We need a small right-angle joint between perforated panels: two hold a mast to a toy car's deck and two hold a platform to the mast. With four per car, that is 40,000 a year, all alike.

Each face takes one M3 screw, both on the joint's centreline and equally far from the outside corner, so that either face fits either panel. You choose that distance; the mast's position follows it. Pan heads are 5.6 mm across and 2.4 mm high. Two of them can meet inside the corner, or one head and one lock nut: a hexagon 5.5 mm across flats and 2.4 mm high, then a collar 5.2 mm across up to 4 mm.

The panels' next holes begin 8 mm from each screw's axis and must stay open. Propeller thrust puts up to 10 N mm on each joint, trying to open or close the angle, with constant vibration.

Two screw heads inside one corner set the size. Measured from the outside, a head reaches 1 mm of sheet plus 2.4 mm, and the other head's edge lies 2.8 mm from its own axis. The holes must therefore be more than 6.2 mm from the corner. I take 6.5 mm, which leaves 0.3 mm between heads and 0.5 mm to the lock nut's collar.

The legs are 12 mm long, which leaves 3.5 mm of metal beyond each 4 mm hole, and 10 mm wide, well short of the neighbouring holes. The inside bend radius is 1 mm, so the heads still sit on flat metal. The toes are rounded to 2 mm for fingers.

At the bend the section is 10 × 1 mm, or 1.67 mm³, and 10 N mm gives 6 MPa. DC01 folds easily and carries that without fatigue worries. At 40,000 a year it is pierced, notched, bent and parted in one progressive die, then zinc-plated.

The model, in FreeCAD:

```python
"""Bracket. The heel along x, the foot toward -y, the other leg up."""

import math

import FreeCAD as App
import Part
from FreeCAD import Vector

HOLE = 4  # clears M3
SHEET = 1
BRACKET_LEG, BRACKET_WIDTH = 12, 10
BRACKET_GAUGE = 6.5  # heel to hole
BRACKET_BEND, BRACKET_CORNER = 1, 2

x = -BRACKET_WIDTH / 2
outer = BRACKET_BEND + SHEET
mid_outer = outer * (1 - math.sqrt(0.5))
mid_inner = outer - BRACKET_BEND * math.sqrt(0.5)

angle = Part.Wire([
    Part.makeLine(Vector(x, -BRACKET_LEG, 0), Vector(x, -outer, 0)),
    Part.Arc(Vector(x, -outer, 0), Vector(x, -mid_outer, mid_outer), Vector(x, 0, outer)).toShape(),
    Part.makeLine(Vector(x, 0, outer), Vector(x, 0, BRACKET_LEG)),
    Part.makeLine(Vector(x, 0, BRACKET_LEG), Vector(x, -SHEET, BRACKET_LEG)),
    Part.makeLine(Vector(x, -SHEET, BRACKET_LEG), Vector(x, -SHEET, outer)),
    Part.Arc(Vector(x, -SHEET, outer), Vector(x, -mid_inner, mid_inner), Vector(x, -outer, SHEET)).toShape(),
    Part.makeLine(Vector(x, -outer, SHEET), Vector(x, -BRACKET_LEG, SHEET)),
    Part.makeLine(Vector(x, -BRACKET_LEG, SHEET), Vector(x, -BRACKET_LEG, 0)),
])
bracket = Part.Face(angle).extrude(Vector(BRACKET_WIDTH, 0, 0))

toes = [
    e for e in bracket.Edges
    if abs(abs(e.CenterOfMass.x) - BRACKET_WIDTH / 2) < 1e-4
    and (abs(e.CenterOfMass.y + BRACKET_LEG) < 1e-4 or abs(e.CenterOfMass.z - BRACKET_LEG) < 1e-4)
]
bracket = bracket.makeFillet(BRACKET_CORNER, toes)

bracket = bracket.cut([
    Part.makeCylinder(HOLE / 2, 2 * SHEET, Vector(0, -BRACKET_GAUGE, -SHEET)),
    Part.makeCylinder(HOLE / 2, 2 * SHEET, Vector(0, -SHEET, BRACKET_GAUGE), Vector(0, 1, 0)),
])

result = bracket
Part.show(result)
```
